Eight protective earth leads of a power unit, AWG10 (5.3 mm²) at most, meet at this part. Each ends in an M4 ring lug under a pan-head screw 8 mm long with a 9 mm washer, and each must come off without loosening another. The part hangs under a 2 mm aluminium top skin from two M4 countersunk screws, 10 mm long and 104 mm apart, whose cones reach through the sheet. The joints have to stay low in resistance for years in air of up to about 60 °C; 100 are needed a year.

One screw per lug means eight threads in a row. At 12 mm pitch, the 9 mm washers keep 3 mm between them. The row fits between the two hanging screws, 10 mm from the nearest lug on each side, and the bar comes to 120 mm.

I saw it from 12 x 8 mm flat C360 brass, which taps cleanly, then drill and tap it M4 in a jig and tin it so that the lug joints don't tarnish. At least 2.5 µm of nickel goes on under the tin; without it, zinc from the brass would creep through the tin over the years and raise the joints' resistance. Across a hole, 8 x 8 = 64 mm² remains. Brass conducts about a quarter as well as copper, so that equals some 16 mm² of copper, three times the largest lead.

The 8 mm thickness suits both screws: the 10 mm ones through the skin end level with the bar's far face, and the lug screws stay within it. The two end holes are countersunk to 6.5 mm to clear the cones, so the bar lies flat on the skin.

The model, in OpenSCAD:

```openscad
// Earth bar.

$fn = 96;

BAR_PITCH = 104;
BAR_L = 120;
BAR_W = 12;
BAR_T = 8;
CONE_SINK = 6.5;
LUG_X = [for (i = [0:7]) 12 * (i - 3.5)];
eps = 0.01;

// Round holes down through the bar.
module holes(places, d, depth) {
    for (p = places)
        translate([p[0], p[1], -depth - eps])
            cylinder(h = depth + 2 * eps, d = d);
}

// 90 degree countersink, d wide at z = 0.
module countersink(d) {
    translate([0, 0, -d / 2])
        cylinder(h = d / 2 + eps, r1 = 0, r2 = d / 2 + eps);
}

difference() {
    translate([-BAR_L / 2, -BAR_W / 2, -BAR_T])
        cube([BAR_L, BAR_W, BAR_T]);

    holes([for (x = LUG_X) [x, 0]], 4, BAR_T);

    for (x = [-BAR_PITCH / 2, BAR_PITCH / 2]) {
        holes([[x, 0]], 4, BAR_T);
        translate([x, 0, 0])
            countersink(CONE_SINK);  // clears the screw's cone
    }
}
```
